Coils must not touch the sharp end faces of a motor's iron pack. One insulator covers each end, and both ends should use the same part.
- Pack: 27 teeth, 4 mm wide. The slots between them have round bottoms of 1.25 mm radius, centred 28 mm from the axis.
- Nine pegs, 1.52 mm across and 0.25 mm high, stand on one pack face at a radius of 33 mm, on every third tooth.
- A carrier flange, 50 mm across, lies inside the part.
- A 0.2 mm PET liner in each slot keeps the coils off the slot's walls. It runs through the pack and both insulators, and ends flush with their floors.
- Coils fill each tooth from radius 28 to 39.6 mm and must not slip off outward. Their ends reach 3.7 mm from the pack, where a flat sheet lies on them from radius 30 to 41 mm.
- Sensors stand outward of radius 40.9 mm.
- Three 0.8 mm wires run round from coil to coil, one above the other, and must stay off the carrier.
- Windings reach 125 °C. 3,000 a year.

Glass-filled PA6 stands the winding's heat and its pressure on the edges, and this toothed shape is a natural injection moulding. A 1.2 mm floor follows the teeth and slots. Its 50.2 mm bore clears the flange, and its 81.4 mm outside stays 0.2 mm short of the sensors.

On each tooth, at radius 40.1 mm, a nub 2.2 mm high stops the coil from slipping outward. Its top is 3.4 mm from the pack, under the sheet. At radius 25.6 mm a ring of 3 mm posts keeps the connecting wires off the carrier. Three wires at a pitch of 0.95 mm need about 2.9 mm, so the posts cover them all.

Nine shallow pits, 1.7 mm across and 0.35 mm deep, take the pack's pegs and so locate the part. At the end without pegs they stay empty, and a jig's three pins, which pass through slots of pack and part, line it up until its glue has set. The liners go in afterwards. So one mould serves both ends. Nubs and posts point one way and pits the other, so the mould needs no slides.

CAD program (build123d, mm):

```python
"""End insulator."""

from math import cos, radians, sin, tan
from build123d import *

TEETH = 27
STATOR_D = 85
TOOTH_W = 4
SLOT_ROOT_X = 28  # centre of the slot's round bottom
SLOT_TOP_X = 39.6  # where the tooth shoes begin
LOCKS = 9
LOCK_R = 33
LOCK_D = 1.5
LOCK_H = 0.25
TOOTH_PITCH = 360 / TEETH
HALF_PITCH = radians(TOOTH_PITCH / 2)
SLOT_ROOT_R = SLOT_ROOT_X * sin(HALF_PITCH) - TOOTH_W / 2
INSULATOR_T = 1.2
INSULATOR_BORE = 50.2
INSULATOR_D = 81.4
NUB_X, NUB_T, NUB_W, NUB_H = 40.1, 0.9, 3.4, 2.2  # keeps the coil on its tooth
POST_X, POST_H = 25.6, 3  # keeps the wire that runs from coil to coil off the carrier
LOCK_PLAY = 0.2  # round the pack's pegs, which locate the insulator at one end
ON_BASE = (Align.CENTER, Align.CENTER, Align.MIN)


def slot_half_width(x):
    return x * tan(HALF_PITCH) - TOOTH_W / 2 / cos(HALF_PITCH)


def slot_sketch(inset=0, top=SLOT_TOP_X):
    """One winding slot along +x, from its round bottom up to top."""
    r, half = SLOT_ROOT_R - inset, slot_half_width(top) - inset / cos(HALF_PITCH)
    x, y = SLOT_ROOT_X - r * sin(HALF_PITCH), r * cos(HALF_PITCH)
    with BuildSketch() as slot:
        with BuildLine():
            Polyline((x, y), (top, half), (top, -half), (x, -y))
            ThreePointArc((x, -y), (SLOT_ROOT_X - r, 0), (x, y))
        make_face()
    return slot.sketch


slot = slot_sketch(top=STATOR_D / 2)
with BuildPart() as insulator:
    with BuildSketch():
        Circle(INSULATOR_D / 2)
        Circle(INSULATOR_BORE / 2, mode=Mode.SUBTRACT)
        with PolarLocations(0, TEETH, start_angle=TOOTH_PITCH / 2):
            add(slot, mode=Mode.SUBTRACT)
    extrude(amount=INSULATOR_T)
    for x, height in ((NUB_X, NUB_H), (POST_X, POST_H)):
        with BuildSketch(Plane.XY.offset(INSULATOR_T)):
            with PolarLocations(x, TEETH):
                SlotOverall(NUB_W, NUB_T, rotation=90)
        extrude(amount=height)
    with PolarLocations(LOCK_R, LOCKS):
        Cylinder((LOCK_D + LOCK_PLAY) / 2, LOCK_H + LOCK_PLAY / 2, align=ON_BASE, mode=Mode.SUBTRACT)

result = insulator.part
```
